- Turns with a fly reel's spool and knocks a sprung pawl aside at each tooth: at least 18 clicks a turn, alike both ways.
- Datum: the spool's rear face, which the wheel is pushed up to.
- Spindle: 6.98 mm pilot, then 3.5 mm of knurl at 7.03 mm, ending 0.3 mm inside the spool, past its face.
- Pawl: 3 mm thick, centred 3.7 mm from the datum and pivoted 18.7 mm from the axis. Its tip, rounded to 0.5 mm, rests 11.2 mm from the axis with about 5 N behind it at a click.
- A fixed floor lies 5.6 mm from the datum. Other fixed parts begin 14.9 mm from the axis. The wheel moves up to 0.23 mm towards the floor.
- Runs at up to 2,000 rpm, in grease and river water.
- Quantity: 1,500 a year.

Twenty-two teeth pass the 18 clicks with room to spare, and are still coarse enough to mill with a 1.6 mm cutter: their roots have a 0.85 mm radius. The flanks are symmetrical, so the pawl yields both ways.

Over the rounded tips the wheel measures 23.7 mm, and at the roots 20.8 mm. The pawl's tip therefore drops about 0.6 mm between the teeth without touching bottom. Crests of 0.5 mm radius let it slide over instead of chipping.

The teeth are 2.5 mm thick, so they stay within the 3 mm pawl when the spindle floats. A 13 mm hub spaces them from the spool and makes the wheel 4.95 mm long, 0.65 mm short of the floor. It also gives the press seat its length.

The material is 420 stainless, turned, milled and hardened against wear. Hardening moves the 7 mm bore, so that is ground afterwards.

The part in CadQuery (millimetres):

```python
"""Click wheel. The toothed face towards the floor is at z = 0; the hub's end, at z = WHEEL_L (4.95), meets the datum, the spool's rear face."""

import math

import cadquery as cq

LEAD_IN = 0.3
SEAT_Z = 14
PANEL_H = 2
CHANNEL_W = 17.6
WEB_T = 1.6
TEETH, TOOTH_POINT, TOOTH_ROOT, CREST_R, ROOT_R = 22, 12.5, 9.7, 0.5, 0.85
WHEEL_T, WHEEL_BORE, WHEEL_HUB_D = 2.5, 7, 13
PAWL_T = 3
POST_SEAT_T = 0.4
WEB_Z = CHANNEL_W / 2 + WEB_T
FLOOR_Z = -SEAT_Z - PANEL_H
WHEEL_Z = FLOOR_Z + POST_SEAT_T + (PAWL_T - WHEEL_T) / 2
WHEEL_L = -WEB_Z - WHEEL_Z


def axis_distance(edge):
    """Distance of an edge's centre from the wheel's axis."""
    center = edge.Center()
    return math.hypot(center.x, center.y)


outline = []
for k in range(2 * TEETH):
    r = TOOTH_POINT if k % 2 else TOOTH_ROOT
    a = math.pi * k / TEETH
    outline.append((r * math.cos(a), r * math.sin(a)))

# Toothed disc, with rounded roots and crests
wheel = (
    cq.Workplane("XY")
    .polyline(outline)
    .close()
    .extrude(WHEEL_T)
    .edges("|Z")
    .filter(lambda e: axis_distance(e) < TOOTH_ROOT + 0.01)
    .fillet(ROOT_R)
    .edges("|Z")
    .filter(lambda e: axis_distance(e) > TOOTH_POINT - 0.01)
    .fillet(CREST_R)
)

# Hub and bore
hub = cq.Workplane("XY").circle(WHEEL_HUB_D / 2).extrude(WHEEL_L)
wheel = (
    wheel.union(hub)
    .edges(cq.selectors.NearestToPointSelector((0, 0, WHEEL_T)))
    .fillet(CREST_R)
    .faces(">Z")
    .workplane(origin=(0, 0, WHEEL_L))
    .hole(WHEEL_BORE)
    .faces(">Z")
    .edges(cq.selectors.RadiusNthSelector(0))
    .chamfer(LEAD_IN)
)

result = wheel
```
